Inside a lifting post, a fixed steel tube leads a cable past the lead screw, and its lower bend needs a seat on the aluminium floor. Take the screw's axis as x = y = 0 and the floor as z = 0. The tube is 6 mm thick and bends as a U of 12 mm centreline radius in the plane y = 9, with legs at x = −3 and 21 and its lowest centreline at z = 3.5. The 10 mm screw turns beside it in a ball bearing of 19 mm outside diameter, which lies flush in the floor. Its nut comes down to z = 14, and the leg at x = −3 passes up through a 7 mm hole in the nut. A wall stands at y = 14 from x = 13 on, and a motor well of 14 mm radius opens about x = 33, y = 0. The tube goes in from above. The cable pulls with 10 N at most. One goes into each of 40 posts a year.

This is a small saddle, 14 x 9.8 x 9 mm, glued to the floor, with the tube glued into it. Its groove follows the bend and is 6.1 mm wide. Above the tube's centreline it is open, so the tube drops straight in.

The neighbours set the outline. One flank lies 0.1 mm from the wall at y = 14, which places the saddle crosswise before the glue sets. Along the wall a 1.5 mm drill shank places it, held between the saddle's nearest corner and the screw. The nut then shows whether the leg stands upright: kept from turning and run up and down while the glue is wet, it must keep its 0.5 mm of play all round the tube. The nearest corner clears the screw by 1.5 mm, the far end stops short of the motor well, and the top stays 5 mm under the nut.

That same corner stands over the screw's bearing, 6.5 mm from the axis. Glue that creeps in there would lock the screw, so the saddle's underside stays dry within 12 mm of the axis. That leaves 110 mm² to glue.

Only 0.45 mm of plastic is left under the lowest point of the tube. It lies on metal, and glue fills it if it prints ragged. A taut cable pulls upward in both legs and so lifts the tube with up to 20 N, and only glue holds it down. Over the 110 mm² on the floor that is 0.2 MPa on average, where epoxy on PA12 holds several.

A curved groove would be slow to mill in so small a block. PA12 from powder prints it directly.

The model, in CadQuery:

```python
"""Conduit foot. The screw's axis is x = y = 0, and the floor lies at z = 222."""

import cadquery as cq

post_foot_z = 200
post_web = post_foot_z + 14
post_well = post_web + 8
conduit_d = 6
conduit_x = (-3, 21)
conduit_y = 9
conduit_r, conduit_low = (conduit_x[1] - conduit_x[0]) / 2, post_well + conduit_d / 2 + 0.5

bend_centre = (sum(conduit_x) / 2, conduit_y, conduit_low + conduit_r)

conduit = (
    cq.Workplane("XY", origin=bend_centre)
    .moveTo(-conduit_r, 0)
    .circle((conduit_d + 0.1) / 2)
    .revolve(360, (0, 0), (0, 1))
)
slot = (
    cq.Workplane("XZ", origin=bend_centre)
    .circle(conduit_r)
    .extrude(conduit_d / 2 + 0.15, both=True)
)

result = (
    cq.Workplane("XY", origin=(5, conduit_y - 4.9, post_well))
    .box(14, 2 * 4.9, 9, centered=False)
    .cut(conduit)
    .cut(slot)
)
```
